- Links a robot's nodding joint to its head-tilting joint, 60 mm above. It nods 20 degrees up and 25 down.
- Datum: middle of the nodding axis, which runs along x; y back, z up.
- Nodding servo, fixed below: horn and idler faces at x = ±20.5, each 19.2 across, 3.5 thick, with four M2.5 threads on a 14 mm circle. Its holder reaches x = ±19.6, y = ±15.2 and z = 6.
- Tilting servo, carried here: shaft along y at z = 60, tail down. Case 24.8 wide (x), 35 deep (y), 10 from shaft to nose and 35 to tail. On both y faces, M2 threads lie 18 and 29 below the shaft, 15 apart. A lead leaves its tail at y = -5, with a plug 10 wide (x) and 4 deep (y), and runs off to the back.
- The head's fork swings round that servo, with its inner faces at y = ±20.
- Head 0.45 kg; joint torque limited to 0.8 N m. 20 a year.

The two axes cross at right angles, so the piece is a fork below and an open box above. I print it in PETG on its side, which lays the layers along both cheeks, where the head's weight bends them.

The cheeks run from 20 to 26 mm either side. Horn and idler sit in seats 0.5 deep, with ramps that let the fork slide over them. The heads of the countersunk M2.5 x 8 screws end 4.5 mm above the horn face, so the tips just fill the 3.5 mm horn. At 0.8 N m of tilting torque the cheeks see a couple of 0.8 / 0.046 = 17 N, which is little for them.

The corner of the fixed holder sweeps a radius of 16.3 mm as the head nods, so the bridge starts at 18. It is 5 mm thick, with a slot for the servo's lead. The box above takes the servo from the top, tail first. Its front and back walls stop at 19.6 mm, clear of the head's fork.

The part in build123d (millimetres):

```python
"""Neck yoke. The fork on the pitch servo, which carries the roll servo above it."""

from build123d import *

ADD, CUT, KEEP = Mode.ADD, Mode.SUBTRACT, Mode.INTERSECT
X, Y, Z = Vector(1, 0, 0), Vector(0, 1, 0), Vector(0, 0, 1)
NECK = 60  # neck pitch to neck roll
SERVO_NOSE = 10
SERVO_TAIL = 35
SERVO_WIDTH = 24.8
SERVO_HEIGHT = 35
SERVO_FACE = SERVO_HEIGHT / 2
SERVO_HOLES = [(x, y) for x in (18, 29) for y in (-7.5, 7.5)]
SERVO_SOCKET = 5  # a bus socket lies this far in front of the middle of the tail, and one as far behind
HORN_D = 19.2
HORN_CIRCLE = 14
HORN_FACE = SERVO_FACE + 3
HORN_FLOOR, HORN_PLAY = 4.5, 0.3  # plastic from the horn to the top of its screws, and the play of the seat that pilots on it
PLAY = 0.2  # round a servo in its pocket
LEAD_IN = 0.6  # at the mouth of a pocket
CLEAR = {2: 2.4, 2.2: 2.6, 2.5: 2.9, 2.9: 3.4, 3: 3.4, 4: 4.5}
SUNK_HEAD_D, SUNK_HEAD_H = 4.5, 1.25  # ISO 10642 M2
HORN_HEAD_D, HORN_HEAD_H, HORN_HOLE = 4.7, 1.1, 2.7  # ISO 7046 M2.5
HOLDER_HALF, HOLDER_FACE, HOLDER_END = 15.2, 19.6, 6  # the walls round a servo inside a fork
FORK_IN, FORK_OUT = 20, 26
CHEEK_R, BRIDGE = 13.5, (18, 23)


def site(at, axis, across=None):
    """A place whose z points along the axis."""
    return Plane(at, x_dir=across, z_dir=axis).location


def within(place, sites):
    return [place * s for s in sites]


def on_face(points, z):
    return [Pos(x, y, z) for x, y in points]


def horn_sites(circle, z):
    return [Rot(0, 0, 90 * k) * Pos(circle / 2, 0, z) for k in range(4)]


def block(xs, ys, zs, mode=ADD):
    """A box between two values each of x, y and z."""
    with Locations(tuple(sum(span) / 2 for span in (xs, ys, zs))):
        Box(*(abs(b - a) for a, b in (xs, ys, zs)), mode=mode)


def about(half):
    return -half, half


def rod(sites, d, start, end, mode=ADD):
    """A cylinder along each site's axis."""
    with Locations(*[s * Pos(0, 0, (start + end) / 2) for s in sites]):
        Cylinder(d / 2, abs(end - start), mode=mode)


def cone(sites, d_low, d_high, low, high, mode=CUT):
    with Locations(*[s * Pos(0, 0, (low + high) / 2) for s in sites]):
        Cone(d_low / 2, d_high / 2, high - low, mode=mode)


def sunk_holes(sites, grip, out=0):
    """Holes for M2 countersunk screws whose tops lie at the sites."""
    rod(sites, CLEAR[2], -grip, 0, CUT)
    cone(sites, 2, SUNK_HEAD_D, -SUNK_HEAD_H, 0)
    if out:
        rod(sites, SUNK_HEAD_D, 0, out, CUT)


def horn_holes(sites, out=0):
    """Holes for a large horn's screws, whose countersunk heads centre in the plastic and carry the torque without play."""
    rod(sites, HORN_HOLE, -HORN_FLOOR, 0, CUT)
    cone(sites, 2.5, HORN_HEAD_D, -HORN_HEAD_H, 0)
    if out:
        rod(sites, HORN_HEAD_D + 0.1, 0, out, CUT)


def flare(place, outline, mode=CUT):
    """Chamfers the mouth of a pocket that opens toward the place's z. outline gives its sketch, widened by an amount."""
    with BuildPart(mode=Mode.PRIVATE) as funnel:
        loft([Pos(0, 0, more - LEAD_IN) * outline(more) for more in (0, LEAD_IN)], ruled=True)
    add(place * funnel.part, mode=mode)


def lead_in(place, width, length, corner=0.2, mode=CUT):
    """The same for a rectangular pocket."""
    def outline(more):
        with BuildSketch() as mouth:
            RectangleRounded(width + 2 * more, length + 2 * more, corner + more)
        return mouth.sketch
    flare(place, outline, mode)


HERE = [Location()]
FLIP = Rot(180, 0, 0)
HORN_SCREWS = horn_sites(HORN_CIRCLE, HORN_FLOOR)
FORK_SCREWS = [turn * Pos(0, 0, HORN_FACE) * s for turn in (Location(), FLIP) for s in HORN_SCREWS]
CASE_SCREWS = [turn * s for turn in (Location(), FLIP) for s in on_face(SERVO_HOLES, HOLDER_FACE)]
ROLL_SERVO = site((0, 0, NECK), -Y, -Z)


def holder_room():
    """The pocket of a servo that slides in tail first, with ways for both its horns."""
    with BuildPart() as room:
        block((-SERVO_NOSE - 5, SERVO_TAIL + PLAY), about(SERVO_WIDTH / 2 + PLAY), about(SERVO_FACE + 0.1))
        rod(HERE, HORN_D + 1.2, *about(FORK_OUT))
        block((-SERVO_NOSE - 5, 0), about(HORN_D / 2 + 0.6), about(FORK_OUT))
    return room.part


def holder_pocket(place):
    """Cuts that pocket, with a lead-in at its mouth."""
    add(place * holder_room(), mode=CUT)
    lead_in(place * site((-HOLDER_END, 0, 0), -X, Y), SERVO_WIDTH + 2 * PLAY, SERVO_HEIGHT + 0.2)


def horn_seats(place):
    """Cuts the seats and screw holes of a fork that slides over both horns of a servo; the place's x points into the fork."""
    r, far = (HORN_D + HORN_PLAY) / 2, CHEEK_R + 1
    with BuildPart(mode=Mode.PRIVATE) as seats:
        with BuildSketch(Plane.XZ):  # ramps lead the horns from the open end up to their seats
            Polygon((0, -HORN_FACE), (r, -HORN_FACE), (far, -HORN_FACE - 1), (far, HORN_FACE + 1), (r, HORN_FACE), (0, HORN_FACE), align=None)
        revolve(axis=Axis.Z)
        block((-far, 0), about(r), about(FORK_OUT), KEEP)
        rod(HERE, 2 * r, *about(HORN_FACE))
    add(place * seats.part, mode=CUT)
    horn_holes(within(place, FORK_SCREWS), FORK_OUT)


with BuildPart() as yoke:
    with BuildSketch(Plane.YZ):
        Circle(CHEEK_R)
        Polygon((-CHEEK_R, 0), (CHEEK_R, 0), (HOLDER_FACE, BRIDGE[0]), (HOLDER_FACE, BRIDGE[1]), (-HOLDER_FACE, BRIDGE[1]), (-HOLDER_FACE, BRIDGE[0]), align=None)
    extrude(amount=FORK_OUT, both=True)
    chamfer(yoke.edges().filter_by(Axis.Y).group_by(Axis.Z)[-1], 3)
    block(about(FORK_IN), about(FORK_OUT), (-FORK_OUT, BRIDGE[0]), CUT)
    block(about(HOLDER_HALF), about(HOLDER_FACE), (BRIDGE[1], NECK + HOLDER_END))
    holder_pocket(ROLL_SERVO)
    block(about(6), (-SERVO_SOCKET - 4, FORK_OUT), (BRIDGE[0], NECK - SERVO_TAIL + 1), CUT)  # way for the lead
    sunk_holes(within(ROLL_SERVO, CASE_SCREWS), 3)
    horn_seats(site((0, 0, 0), X, Z))

result = yoke.part
```
